This pinion takes the drive off a tiny reversing motor that gives 0.48 mN m at stall and runs at up to 37,000 rpm. Taking the pinion's lower end as z 0, the motor's face lies at z -0.1 and its 0.8 mm knurled shaft (0.86 mm over the ridges) passes a 2.8 mm opening, which ends at z 0.7, and stops at z 1.1; the pinion drives a 34-tooth wheel of module 0.15 (20 degree teeth, profile shift -0.4), 3.225 mm away between z 1.6 and 2.15, at 3.78 to 1. That wheel reaches to 0.6 mm from the motor's axis, everything is lightly greased, the air is -15 to 60 °C, and 300,000 are needed a year.

A step of 3.78 from 34 teeth means 9 teeth here. Their root circle is only 1.1 mm across, so a bore for the shaft would leave 0.16 mm of wall. I therefore put grip and teeth one above the other: a 1.8 mm hub takes the shaft, and solid teeth stand on top.

The hub ends at z 1.4, which clears the underside of the wheel by 0.2 mm. The teeth run on to 2.4, past the wheel's upper face, and are chamfered at the end that slides into mesh.

The bore is 0.78 mm, a press on the knurled shaft, and 1.1 mm deep. The shaft meeting its floor sets the height without a gauge.

Tooth load at stall is 0.48 N mm / 0.675 mm = 0.7 N, which moulded nylon carries easily. A profile shift of 0.4 thickens the feet of so few teeth. One gate sits in the middle of the free end, away from the flanks.

CAD program (FreeCAD, mm):

```python
"""Motor pinion. Solid teeth on a hub that is pressed onto the shaft until that meets the floor of its bore."""

import math
import FreeCAD as App
import Part
from FreeCAD import Vector

FINE_LEAD_IN = 0.15  # where a wall or bearing is too small for more
END_PLAY = 0.1  # between the motor's face and the hub
PRESSURE_ANGLE, BACKLASH = 20, 0.02
DEDENDUM, ROOT_ROUND = 1.25, 0.35  # in modules, with a full round root
MOTOR_PINION = (0.15, 9, 0.4, 0.95)  # module, count, shift, addendum
PINION_HUB_D, PINION_HUB_H, PINION_H = 1.8, 1.4, 2.4
GRIP = 0.02
MOTOR_SHAFT_D = 0.8
MOTOR_SHAFT_L = 1.2


def polar(radius, angle):
    return Vector(radius * math.cos(math.radians(angle)), radius * math.sin(math.radians(angle)), 0)


def root_radius(teeth):
    module, count, shift, _ = teeth
    return module * (count / 2 - DEDENDUM + shift)


def tip_radius(teeth):
    module, count, shift, addendum = teeth
    return module * (count / 2 + addendum + shift)


def gear_outline(teeth, first_tooth):
    """Involute spur teeth with profile shift; one tooth points along first_tooth (degrees)."""
    module, count, shift, _ = teeth
    pressure = math.radians(PRESSURE_ANGLE)
    pitch = module * count / 2
    base, root = pitch * math.cos(pressure), root_radius(teeth)
    foot = max(root + module * ROOT_ROUND, base)
    thickness = module * (math.pi / 2 + 2 * shift * math.tan(pressure)) - BACKLASH / 2

    def half(radius):
        roll = math.acos(base / radius)
        return math.degrees(thickness / (2 * pitch) + math.tan(pressure) - pressure - math.tan(roll) + roll)

    low, high = (math.sqrt(r * r - base * base) for r in (foot, tip_radius(teeth)))
    flank, step = [math.hypot(base, low + (high - low) * k / 4) for k in range(5)], 360 / count
    side, other = ([polar(r, way * half(r)) for r in flank] for way in (1, -1))
    tooth = [
        Part.Arc(other[0], other[1], other[2]).toShape(),
        Part.Arc(other[2], other[3], other[4]).toShape(),
        Part.LineSegment(other[4], side[4]).toShape(),
        Part.Arc(side[4], side[3], side[2]).toShape(),
        Part.Arc(side[2], side[1], side[0]).toShape(),
        Part.Arc(side[0], polar(root, step / 2), polar(foot, step - half(foot))).toShape(),
    ]
    edges = [
        edge.rotated(Vector(0, 0, 0), Vector(0, 0, 1), first_tooth + k * step)
        for k in range(count)
        for edge in tooth
    ]
    return Part.Face(Part.Wire(edges))


def pinion_teeth(teeth, first_tooth, height):
    """A pinion standing on z = 0, its teeth chamfered at the end that slides into mesh."""
    end = tip_radius(teeth) - FINE_LEAD_IN
    pinion = gear_outline(teeth, first_tooth).extrude(Vector(0, 0, height))
    return pinion.common(Part.makeCone(end + height, end, height))


def lead_in(at, d, way, size):
    """The countersink at the mouth of a bore; way is +1 for a mouth that looks up."""
    return Part.makeCone(d / 2 + size, d / 2, size, at, Vector(0, 0, -way))


pinion = Part.makeCylinder(PINION_HUB_D / 2, PINION_HUB_H)
pinion = pinion.fuse(pinion_teeth(MOTOR_PINION, 180, PINION_H)).removeSplitter()
pinion = pinion.cut(Part.makeCylinder((MOTOR_SHAFT_D - GRIP) / 2, MOTOR_SHAFT_L - END_PLAY))
pinion = pinion.cut(lead_in(Vector(0, 0, 0), MOTOR_SHAFT_D - GRIP, -1, FINE_LEAD_IN))

result = pinion.removeSplitter()
Part.show(result)
```
